Three cables plug in underneath a reactor chamber: one for the drive and two for thermocouples. Design the holder for their sockets, 60 a year.

Take x and y from the chamber's axis and heights from the floor's underside. The floor has a seat 1 mm deep, from x = -90.5 to 90.5 and y = 274.5 to 301.5, with corners of radius 3 and M5 threads at (±70, 292).

All socket centres lie 26 below the underside, on a face at y = 275. Plugs enter from outside; leads arrive from the axis. At x = 35 is an M12 connector with a 20 mm flange behind the face and an M16 thread, 7 long, for a 3 mm nut. At x = ±70 are thermocouple sockets with M22 threads and nuts 27 across flats.

The drive cable's screen ends on the M12 shell, which has to be earthed to the floor. Plugs are pushed and pulled by hand, in room air, and leads lie close by.

An angle of sheet does this with one bend: a foot in the floor's seat and a leg for the sockets. I use 304, laser cut, bent, tumbled so that no burr can cut a lead, and passivated. Left unpainted, it earths the M12 shell through its screws.

The sheet is 2 mm. With the 3 mm nut that takes 5 of the connector's 7 mm of thread.

The foot is 180 × 26 and has 0.5 of play round it in the seat. The seat shows where it goes, and two screws 140 apart stop it turning when a plug is pushed askew. The foot points outward, where a key reaches them.

The leg is 48 high. The sockets sit 27 below the top face and their nuts reach 15.6 further, which leaves 5 of sheet below. Holes of 16.3 and 22.3 clear the threads by 0.3. The pitch of 35 leaves 9 between a socket's nut and the M12's flange.

The part in build123d (millimetres):

```python
"""Connector panel. Its origin lies at y = 275 from the chamber's axis and 1 above the floor's underside, on the foot's top face."""

from build123d import *

BELL_HOLE = 5.5
DRIVE_X = 35
PROBE_X = 70
PANEL_W = 180
PANEL_H = 48
PANEL_FOOT = 26
PANEL_SCREW_Y = 17
CONNECTOR_DROP = 27
BRACKET_T = 2
BRACKET_CORNER = 4
INLET_HOLE = 16.3
PROBE_SOCKET_HOLE = 22.3
SOCKETS_X = PROBE_X, -PROBE_X


def bracket(width, foot, height, foot_holes, leg_holes):
    """An angle of sheet with its heel on the x axis: the foot runs along +y, and the leg hangs down."""
    with BuildPart() as angle:
        with BuildSketch(Plane.YZ):
            with BuildLine():
                FilletPolyline((foot, -BRACKET_T / 2), (BRACKET_T / 2, -BRACKET_T / 2), (BRACKET_T / 2, -height), radius=1.5 * BRACKET_T)
            trace(line_width=BRACKET_T)
        extrude(amount=width / 2, both=True)
        fillet(angle.edges().filter_by(Axis.Z).group_by(Axis.Y)[-1] + angle.edges().filter_by(Axis.Y).group_by(Axis.Z)[0], BRACKET_CORNER)
        for plane, holes in ((Plane.XY, foot_holes), (Plane.XZ, leg_holes)):
            for place, d in holes:
                with Locations(plane), Locations(place):
                    Hole(d / 2, BRACKET_T)
    return angle.part


def panel_sizes():
    sockets = [((x, -CONNECTOR_DROP), PROBE_SOCKET_HOLE) for x in SOCKETS_X]
    return PANEL_W, PANEL_FOOT, PANEL_H, [((x, PANEL_SCREW_Y), BELL_HOLE) for x in SOCKETS_X], [((DRIVE_X, -CONNECTOR_DROP), INLET_HOLE), *sockets]


result = bracket(*panel_sizes())
```
